Carry a servo motor below a ball screw, with the belt stage and the cable sockets. Positions are (right, up) in mm from the screw's axis.

- In front, a flat plate: M5 threads at (±24.5, -16) and (±24.5, 14), a 4 mm dowel at (38, 10), and a 36 mm spigot standing out 2.
- Motor: 40 mm square, axis 54 below the screw's, shifting 2 up or down. It hangs on a 60 x 40 x 5 plate whose front face lies 6 behind the datum plate, held by M4 at (±25, ±9) from the motor's axis.
- Belt cover: 66 wide, from -85 to 35, starting 18 behind the datum plate; M3 at (±22, 29) and (±22, -80.7).
- Above the plate, a block fills the space from 17 up between 33.5 and 62 right, and from 35.5 up between 5 and 33.5 right. Its bottom corner at (33.5, 17) is bevelled by 3.5, and its inner corner at (33.5, 35.5) has a radius of 8.5.
- Sockets on the rear face: M3 at (57.5, 0), (46, -19.5) and (46, -59.5). The upper socket has only one screw: its cable grip, 7.6 wide, enters the plate 8 deep at 37.5 right, up to height 3.8, and must keep it from turning. The lower socket's grip, 8 wide and 16.6 high, enters 3 deep at (46, -39.5).
- Two 6 mm leads go in from behind, to the motor in front, with their plugs already fitted. A plug is 15 mm high and 11 wide, with a nose 5 high that stands out 3 sideways at mid-height. One lead starts at (46, -39.5), the other runs down from the socket at height 0, at 37.5 right.
- An M4 earth screw at (54.5, -12) needs bare metal.
- Peak belt pull: 83 N. 200 a year.

One milled 6061-T6 plate, 18 mm thick, does all of this. A pocket 12 mm deep from the rear leaves a 6 mm floor, which puts the motor plate at its required station. The pocket is 60.4 mm wide, so it also guides that plate as the belt is tensioned.

The motor's flange sits in a 41.5 x 45 mm window in the floor. That gives the 40 mm flange 2.5 mm above and below, enough for the 2 mm shift.

A 36 mm bore centres the plate on the spigot, and one dowel stops it turning.

The leads get a 19 x 17 mm window, so a finished plug passes through. The second plug passes beside the first lead, which lies above its nose: together they take 11 + 6 = 17 mm of the width and 10 + 6 = 16 mm of the height. From there an open groove, 8 mm wide and 10 mm deep, takes the power lead up to its socket. The lead is laid in, not threaded. The groove's top end holds the socket's grip with 0.4 mm of play, so one screw is enough there.

The earth screw has a 10 mm spot face, 0.3 mm deep, left free of anodising.

CAD program (build123d, mm):

```python
"""Drive plate, lying on its rear face: Z = 0 is 18 mm behind the datum plate, and Z points to the front. X is right and Y up, from the screw's axis."""

from collections import namedtuple
from build123d import *

AXIS_Z = 85
LEAD_IN = 0.5
PITCH = {2: 0.4, 3: 0.5, 4: 0.7, 5: 0.8, 6: 1}
CLEARANCE = {2: 2.4, 3: 3.4, 4: 4.5, 5: 5.5}
DOWEL_FREE = 4.03
DOWEL_REACH = 5.5
DRILL_POINT = 0.3  # a 118 degree point's length, in diameters
Holes = namedtuple("Holes", "kind d depth at out through head sink", defaults=(False, 0, 0))
PZ = (0, 0, 1)
NZ = (0, 0, -1)


def tapped(m, depth, at, out, through=False, mouth=0):
    return Holes("tapped", m, depth, at, out, through, mouth)


def reamed(d, depth, at, out, through=False):
    return Holes("reamed", d, depth, at, out, through, d + 0.6)


def drilled(d, depth, at, out, mouth=0):
    return Holes("drilled", d, depth, at, out, True, mouth)


def pilot(holes):
    """Diameter and depth of the hole that is drilled ahead of a tap or reamer."""
    if holes.kind == "tapped":
        return holes.d - PITCH[holes.d], holes.depth + 1.5 * PITCH[holes.d] + 0.2
    return round(holes.d) - (0.1 if holes.d < 5 else 0.2), holes.depth + 0.6


def on_z(spots, z):
    return [(x, y, z) for x, y in spots]


def both_sides(x, *ys):
    return [(side * x, y) for y in ys for side in (1, -1)]


def symmetric(half):
    """A closed outline from its right half. Corners are (x, y) or (x, y, radius), anticlockwise."""
    return half + [(-x, *rest) for x, *rest in reversed(half)]


def oblong(half_width, y0, y1, r=0):
    return symmetric([(half_width, y0, r), (half_width, y1, r)])


def rectangle(x0, y0, x1, y1, r=0):
    return [(x0, y0, r), (x1, y0, r), (x1, y1, r), (x0, y1, r)]


DRIVE_T = 18
FIXED_PILOT = 36
BELT_PITCH = 3
BELT_TEETH = 60
PULLEY_TEETH = 24
CENTRES = (BELT_TEETH - PULLEY_TEETH) * BELT_PITCH / 2
MOTOR_SIDE = 40
CASE_X, CASE_TOP_H, CASE_R = 33, 35, 8
WING_X, WING_TOP_H, FOOT_X, FOOT_TOP_H, FOOT_BEVEL = 61.5, 17, 63, -33, 4
DRIVE_OUTLINE = [(-CASE_X, -AXIS_Z, 3), (FOOT_X, -AXIS_Z, 3), (FOOT_X, FOOT_TOP_H), (WING_X, FOOT_TOP_H + FOOT_X - WING_X, 3.5), (WING_X, WING_TOP_H),
                 (CASE_X, WING_TOP_H, 3.5), (CASE_X, CASE_TOP_H, CASE_R), (-CASE_X, CASE_TOP_H, CASE_R)]
MOTOR_PLATE_X = 30
DRIVE_POCKET, DRIVE_POCKET_DEPTH = oblong(MOTOR_PLATE_X + 0.2, -77, 23, 6.5), 12
DRIVE_WINDOW = oblong(MOTOR_SIDE / 2 + 0.75, -CENTRES - 22.5, -CENTRES + 22.5, 3.5)
DRIVE_FLOOR_T = DRIVE_T - DRIVE_POCKET_DEPTH
DRIVE_SPOTS, DRIVE_DOWEL = both_sides(24.5, -16, 14), (38, 10)
TENSION_SPOTS = both_sides(25, -9, 9)  # from the motor's axis
HOOD_SPOTS = both_sides(22, -80.7, 29)
POWER_AT = (49, 0)
POWER_SCREW_X = 8.5
ENCODER_AT = (46, -39.5)
ENCODER_SCREW_H = 20
WINDOW_X0, WINDOW_X1, WINDOW_H = 33.5, 52.5, 17
LEAD_WINDOW = rectangle(WINDOW_X0, ENCODER_AT[1] - WINDOW_H / 2, WINDOW_X1, ENCODER_AT[1] + WINDOW_H / 2, 3.3)
LEAD_WAY_W, LEAD_WAY_DEPTH, LEAD_WAY_TOP_H, LEAD_WAY_R = 8, 10, 4, 3.2  # the power lead is laid into this open groove
LEAD_WAY_X = WINDOW_X0 + LEAD_WAY_W / 2
EARTH_AT, EARTH_SPOT_D, EARTH_SPOT_DEPTH = (54.5, -12), 10, 0.3  # the spot face is left bare of anodising
SOCKET_SPOTS = [(POWER_AT[0] + POWER_SCREW_X, POWER_AT[1])] + [(ENCODER_AT[0], ENCODER_AT[1] + way * ENCODER_SCREW_H) for way in (1, -1)]
DRIVE_HOLES = [
    drilled(CLEARANCE[5], DRIVE_FLOOR_T, on_z(DRIVE_SPOTS, DRIVE_POCKET_DEPTH), NZ),
    tapped(4, DRIVE_FLOOR_T, [(x, h - CENTRES, DRIVE_POCKET_DEPTH) for x, h in TENSION_SPOTS], NZ, True),
    tapped(3, 7.5, on_z(HOOD_SPOTS + SOCKET_SPOTS, 0), NZ),
    Holes("tapped", 4, 10, on_z([EARTH_AT], 0), NZ, head=EARTH_SPOT_D, sink=EARTH_SPOT_DEPTH),
    reamed(DOWEL_FREE, DOWEL_REACH, on_z([DRIVE_DOWEL], DRIVE_T), PZ)]
HANGING = (Align.CENTER, Align.CENTER, Align.MAX)


def shape(corners):
    """The sketch of an outline."""
    with BuildSketch() as flat:
        Polygon(*[c[:2] for c in corners], align=None)
        for x, y, *r in corners:
            if r and r[0]:
                fillet(flat.vertices().sort_by_distance((x, y, 0))[0], r[0])
    return flat.sketch


def drill_shape(d, depth):
    """A blind hole as the drill leaves it."""
    with BuildPart() as hole:
        with BuildSketch(Plane.XZ):
            Polygon((0, 0), (0, -depth - DRILL_POINT * d), (d / 2, -depth), (d / 2, 0), align=None)
        revolve(axis=Axis.Z)
    return hole.part


def cut_holes(groups):
    """Cuts groups of holes into the piece that is being built."""
    for g in groups:
        with Locations(*[Plane(at, z_dir=g.out) for at in g.at]):
            Cylinder(g.d / 2, g.depth, align=HANGING, mode=Mode.SUBTRACT)
            if g.kind in ("tapped", "reamed") and not g.through:
                add(drill_shape(*pilot(g)), mode=Mode.SUBTRACT)
            if g.sink:
                Cylinder(g.head / 2, g.sink, align=HANGING, mode=Mode.SUBTRACT)
            elif g.head:
                Cone(g.d / 2, g.head / 2, (g.head - g.d) / 2, align=HANGING, mode=Mode.SUBTRACT)


def cut_bore(d, depth, z, out=PZ):
    """An H7 bore on the piece's axis, with its lead-in."""
    cut_holes([Holes("bored", d, depth, [(0, 0, z)], out, head=d + 2 * LEAD_IN)])


with BuildPart() as plate:
    extrude(shape(DRIVE_OUTLINE), DRIVE_T)
    extrude(shape(DRIVE_POCKET), DRIVE_POCKET_DEPTH, mode=Mode.SUBTRACT)
    extrude(shape(DRIVE_WINDOW), DRIVE_T, mode=Mode.SUBTRACT)
    extrude(shape(LEAD_WINDOW), DRIVE_T, mode=Mode.SUBTRACT)
    with BuildSketch():  # the power lead's groove
        with Locations((LEAD_WAY_X, 0)):
            add(shape(symmetric([(LEAD_WAY_W / 2, ENCODER_AT[1]), (LEAD_WAY_W / 2, LEAD_WAY_TOP_H, LEAD_WAY_R)])))
    extrude(amount=LEAD_WAY_DEPTH, mode=Mode.SUBTRACT)
    with BuildSketch(Plane.XZ.offset(FOOT_BEVEL - FOOT_TOP_H)):  # the bevel on the foot's front edge
        with Locations((FOOT_X, DRIVE_T)):
            RegularPolygon(FOOT_BEVEL, 4)
    extrude(amount=AXIS_Z, mode=Mode.SUBTRACT)
    with Locations((FOOT_X, FOOT_TOP_H - FOOT_BEVEL, DRIVE_T)):  # its run-out
        Cone(0, FOOT_BEVEL, FOOT_BEVEL, align=HANGING, mode=Mode.SUBTRACT)
    cut_bore(FIXED_PILOT, DRIVE_T, DRIVE_T)  # it centres on the 36 mm spigot
    cut_holes(DRIVE_HOLES)

result = plate.part
```
